Keeps a toy car's free front wheels from wandering sideways. One part sits on each side, on the axle between the fixed bracket and the wheel's hub.
- Axle: 2 mm steel, with knurled ends up to 2.05 mm that pass through the part at assembly.
- Bracket face to hub face: 9.55 mm.
- End play wanted on each side: 0.3 to 0.5 mm.
- The hub's face is 4.3 mm across; the bracket's face is larger, but its bearing hole opens to 2.8 mm there.
- The axle turns at up to about 210 rpm, and the part may turn with it or stand still.
- A pupil may push the wheel inward with 60 N.
- No grease, some floor dust, dry rooms.
- 40,000 a year, at the lowest cost.

A plain piece of tube is enough, sawn from bought high-density polyethylene (HDPE) stock, so there is no mould to pay for. Polyethylene slides on steel and plastic without grease.

The length is 9.1 mm, which leaves 0.45 mm in the 9.55 mm gap, within the allowed play. The 2.5 mm bore passes the knurled ends with 0.45 mm to spare and lets the tube hang loose, so dust does not jam it. The outside is 4 mm, just within the hub's 4.3 mm face.

The bracket's 2.8 mm hole mouth leaves 6.4 mm² of the ring to bear. A 60 N push gives 60/6.4 = 9.4 MPa, under half of the 25 MPa or so that HDPE stands before it yields. Soft low-density tube yields near 10 MPa and will not do.

The model, in OpenSCAD:

```openscad
// Collar. A length of tube that runs loose between the bracket and a front wheel's hub.

$fn = 96;

collar_d = 4;  // loose spacers on the front axle
collar_bore = 2.5;
collar_play = 0.4;  // play at the bracket's full width, to which its sloping face adds 0.05
wheel_y = 24;
hub_z = 0.5;
bracket_width = 30;
collar_length = wheel_y + hub_z - bracket_width / 2 - collar_play;

linear_extrude(collar_length)
    difference() {
        circle(d = collar_d);
        circle(d = collar_bore);
    }
```
